- Middle segment of a prosthetic finger, between two hinges 27 mm apart.
- Datum: middle of the lower pin; Z to the fingertip, Y to the back.
- Lower neighbour: a fork with a 12.6 mm slot, floor 8.3 mm from the pin, ears ending 6.8 mm past it with square heels behind. Bends by 90°.
- Upper neighbour: the same slot, floor 4.8 mm and ears 6 mm from the upper pin. Bends by 70°.
- Both joints stop when straight.
- Pins: 2.9 mm, steel.
- On each pin a return spring: 5.75 mm outside diameter, 7 mm long, with a 4.6 mm leg that pushes on this piece with about 5 N. Its other leg, 11.5 mm long, goes into the fork and swings past this piece.
- A 1 mm closing line runs through, 3.4 mm in front of the pins, with up to 90 N.
- An adult's finger, at most 21 mm wide.
- 60 a year.

Both neighbours are forks, so this segment is a tongue at each end, 12 mm wide in slots of 12.6.

The springs sit inside the tongues. Each has a window 5.6 mm wide, which widens to 7.3 mm round the coil and leaves cheeks of 2.35 mm on the pin. The short leg lies in the window, and past the pin the window stays wide, so that the long leg swings free.

The stops differ. Below, the full-width shoulder begins 7.1 mm from the pin, 0.3 mm clear of the fork's ears, whose heels land on it. Above, the tongue's own square heel reaches 4.5 mm and lands on the fork's floor at 4.8. On the palm side both ends are rounded, to pass through the bend.

A 2 mm channel guides the line, with both mouths flared. The upper flare has a radius of 2 mm and turns it by 60°. That is enough above, but at the lower joint's full bend the line turns by about 90° at this piece's mouth, and with the same flare the last 30° would run over the rim, which chafes it. So the lower flare runs on to 90°, at a radius of 1.6 mm. It stays 0.2 mm clear of the window's sides and leaves 0.3 mm of the 1.9 mm wall in front, so that the edge between it and the palm side can be broken by 0.2 mm without cutting into the flare.

The body is 19 mm wide with a flat back, on which it is printed in PETG, so that the layers run from pin to pin. The holes are reamed to 3 mm.

CAD program (CadQuery, mm):

```python
"""Finger medial."""

import math
import cadquery as cq

LEAD = 0.4  # spare room past the end of a spring's short leg
CHANNEL_D = 2.0
SIZES = {
    "Little": dict(first=28, second=23.5, tip=25.5, width=17, tongue=10.5, pin=16),
    "Finger": dict(first=32, second=27, tip=35, width=19, tongue=12, pin=18),
    "Middle": dict(first=33.5, second=29, tip=38.5, width=20, tongue=12, pin=18),
}
MID_JOINT = dict(swing=90, reach=7, floor=8.3, ear=6.8, shoulder=7.1, window=3.2)
END_JOINT = dict(swing=70, reach=4.5, floor=4.8, ear=6, shoulder=8.8, window=5.2)
FINGER_FRONT, FINGER_FLAT = 6.3, 0.72  # pin to palm side; the flat back as a share of the radius
CLOSING_Y = -3.4
MOUTH_R, MOUTH_ANGLE = 2, 60  # the line slides over this radius at the channel's upper end
LOWER_MOUTH_R, MOUTH_EDGE = 1.6, 0.2  # the lower end is rounded through 90 degrees, and its edge to the palm side is broken
SHORT_LEG, LONG_LEG = 4.6, 11.5  # one lies in the tongue, the other in a hole in the fork's floor
COIL_CLEAR = 0.65
COIL_ROOM = 7.3
LEG_SWEEP = 1.5  # from this far past the pin the long leg swings through the window, which is as wide as the coil's room there
JOINT_SPRING = dict(wire=0.65, r=2.55, turns=9, preload=35, bent=0, leg=LONG_LEG, window=5.6, sleeve=4)
PIN_HOLE = 3
SIDES = (-1, 1)


def block(x, y, z):
    """A box between two values on each axis."""
    middle = (sum(x) / 2, sum(y) / 2, sum(z) / 2)
    return cq.Workplane("XY", origin=middle).box(abs(x[1] - x[0]), abs(y[1] - y[0]), abs(z[1] - z[0]))


def polar(r, degrees):
    return r * math.cos(math.radians(degrees)), r * math.sin(math.radians(degrees))


LOWER_END = cq.Location((0, 0, 0), (0, 1, 0), 180)  # at either end of a segment, local Z points out of it and Y to its back


def nose(body, end, reach, swing, back, heel=2.5):
    """Rounds an end about its pin on the palm side, and leaves a square heel behind as its stop."""
    along = polar(70, swing)
    far = (-reach * math.tan(math.radians(swing / 2)) - along[0], reach - along[1])
    outline = (
        cq.Workplane("YZ")
        .moveTo(back, far[1])
        .lineTo(back, reach - heel)
        .lineTo(back - heel, reach)
        .lineTo(0, reach)
        .threePointArc(polar(reach, 90 + swing / 2), polar(reach, 90 + swing))
        .lineTo(*far)
        .close()
        .extrude(15, both=True)
    )
    return body.intersect(outline.val().moved(end))


def pin_hole():
    return cq.Workplane("YZ", origin=(-15, 0, 0)).circle(PIN_HOLE / 2).extrude(30)


def mouth(z, d=CHANNEL_D):
    """Flares a channel's upper end, so that the line runs over no edge while it turns by up to MOUTH_ANGLE"""
    r, deep = d / 2, polar(MOUTH_R, MOUTH_ANGLE)[1]
    arc = [(r + MOUTH_R - u, v - deep) for u, v in (polar(MOUTH_R, MOUTH_ANGLE * share) for share in (0, 0.5, 1))]
    return (
        cq.Workplane("XZ", origin=(0, CLOSING_Y, z))
        .moveTo(*arc[0])
        .threePointArc(arc[1], arc[2])
        .lineTo(0, 0)
        .lineTo(0, -deep)
        .close()
        .revolve(360, (0, 0, 0), (0, 1, 0))
    )


def tongue(body, end, size, hinge, spring):
    """A tongue with a window for the spring, whose short leg lies on the window's floor."""
    across, window = (-COIL_ROOM / 2, COIL_ROOM / 2), hinge["window"]
    floor, room = spring["r"] + spring["wire"] / 2, spring["r"] + COIL_CLEAR
    cuts = [block((side * size["tongue"] / 2, side * 15), (-15, 15), (-hinge["shoulder"], 15)) for side in SIDES]
    cuts += [
        block((-spring["window"] / 2, spring["window"] / 2), (-15, floor), (-window, 15)),
        block(across, (0, floor), (-max(window, SHORT_LEG + LEAD), 0)),
        block(across, (-room, floor), (-min(room, window), 0)),
        block(across, (-room, room), (-2, 15)),
        block(across, (-15, 0), (LEG_SWEEP, 15)),
        pin_hole(),
    ]
    for tool in cuts:
        body = body.cut(tool.val().moved(end))
    return body


def finger_section(size):
    """Radius, middle and back of a finger."""
    r = size["width"] / 2
    return r, r - FINGER_FRONT, r - FINGER_FRONT + FINGER_FLAT * r


def channel(body, z0, z1):
    bore = cq.Workplane("XY", origin=(0, CLOSING_Y, z0)).circle(CHANNEL_D / 2).extrude(z1 - z0)
    return body.cut(bore).cut(mouth(z1))


size = SIZES["Finger"]

(r, middle, back), top = finger_section(size), cq.Location((0, 0, size["second"]))
segment = cq.Workplane("XY", origin=(0, middle, -10)).circle(r).extrude(size["second"] + 20)
segment = nose(segment, LOWER_END, MID_JOINT["reach"], MID_JOINT["swing"], back)
segment = nose(segment, top, END_JOINT["reach"], END_JOINT["swing"], back)
segment = tongue(segment, LOWER_END, size, MID_JOINT, JOINT_SPRING)
segment = tongue(segment, top, size, END_JOINT, JOINT_SPRING)
segment = channel(segment, MID_JOINT["window"], size["second"] - END_JOINT["window"])
# At the lower joint's full bend the line leaves this mouth square to the channel
low = MID_JOINT["window"]
segment = segment.edges(cq.selectors.NearestToPointSelector((0, CLOSING_Y, low))).fillet(LOWER_MOUTH_R)
waste = (
    cq.Workplane("YZ")
    .polyline([(MOUTH_EDGE - FINGER_FRONT + 1, low - 1), (-FINGER_FRONT - 1, low + MOUTH_EDGE + 1), (-FINGER_FRONT - 1, low - 1)])
    .close()
    .extrude(2.5, both=True)
)

result = segment.cut(waste)
```
